The water pump of a facade robot sits beside a cross member of its frame and needs a carrier.

- Datum: the first of two M6 bolts through the cross member; x runs along the member, y up. The second bolt is at x 35, y 0.
- The member is 20 mm square, centred on the bolts. The carrier may not reach below its underside, where a 22 mm leg tube runs along it and stands 1 mm proud of its face; the pump's head hangs lower, clear of that tube.
- The pump stands with its foot on the carrier's far face, turned 27° so that its head points outward and down. Its three M4 screws, put in from the member's side, are at (85.3, 52.8), (92.2, 20.1) and (123.6, 33.3).
- Pump with water and hoses: about 10 N, its middle some 32 mm off the carrier.
- Splashed and shaken; 20 a year.

Five holes in one plane ask for no more than a flat plate, laser-cut from 3 mm 5052 aluminium and coated.

The load is small. The pump's offset twists the plate with 10 N × 32 mm = 0.32 N m, and in its own plane the plate is very stiff. The 3 mm also give the screw heads a firm seat.

The outline is a plain five-sided one round the holes. The lower edge lies at y −10, flush with the member's underside. The plate is low at the bolts, rises to a peak at (85, 70) above the highest pump screw, and falls again to the outer edge at x 141. About 15 mm or more of metal remains between the centre of each pump screw and the nearest edge.

The corners are rounded to 6 mm, which suits the coating and the hands that reach past. The turned pump needs no bracket of its own, because its angle is in the hole pattern.

The model, in FreeCAD:

```python
"""Pump plate. Here z is up, and the datum, the first M6 bolt, is at x 15, z -220. The plate lies on the member at y 0, and the pump stands on y 3."""

import FreeCAD as App
import Part
from FreeCAD import Vector

CLEAR = {3: 3.4, 4: 4.5, 5: 5.5, 6: 6.6, 8: 9}  # clearance holes
BOTTOM_Z = -220
PUMP_PLATE_T = 3
PUMP_AT, PUMP_TURN, PUMP_BOLTS, PUMP_SCREWS = Vector(182, 0, -238), 27, (15, 50), [(-105, -26), (-84, 0), (-62, -26)]
turn = App.Rotation(Vector(0, 1, 0), PUMP_TURN)
PUMP_FEET = [PUMP_AT + turn.multVec(Vector(a, 0, -b)) for a, b in PUMP_SCREWS]

corners = [(5, BOTTOM_Z - 10), (156, BOTTOM_Z - 10), (156, -176), (100, -150), (5, -205)]
points = [Vector(x, 0, z) for x, z in corners]
face = Part.Face(Part.makePolygon(points + points[:1]))
plate = face.extrude(Vector(0, PUMP_PLATE_T, 0))
plate = plate.makeFillet(6, [e for e in plate.Edges if e.BoundBox.YLength > PUMP_PLATE_T / 2])

for d, spots in ((CLEAR[6], [Vector(x, 0, BOTTOM_Z) for x in PUMP_BOLTS]), (CLEAR[4], PUMP_FEET)):
    for spot in spots:
        plate = plate.cut(Part.makeCylinder(d / 2, PUMP_PLATE_T, spot, Vector(0, 1, 0)))

result = plate
Part.show(result)
```
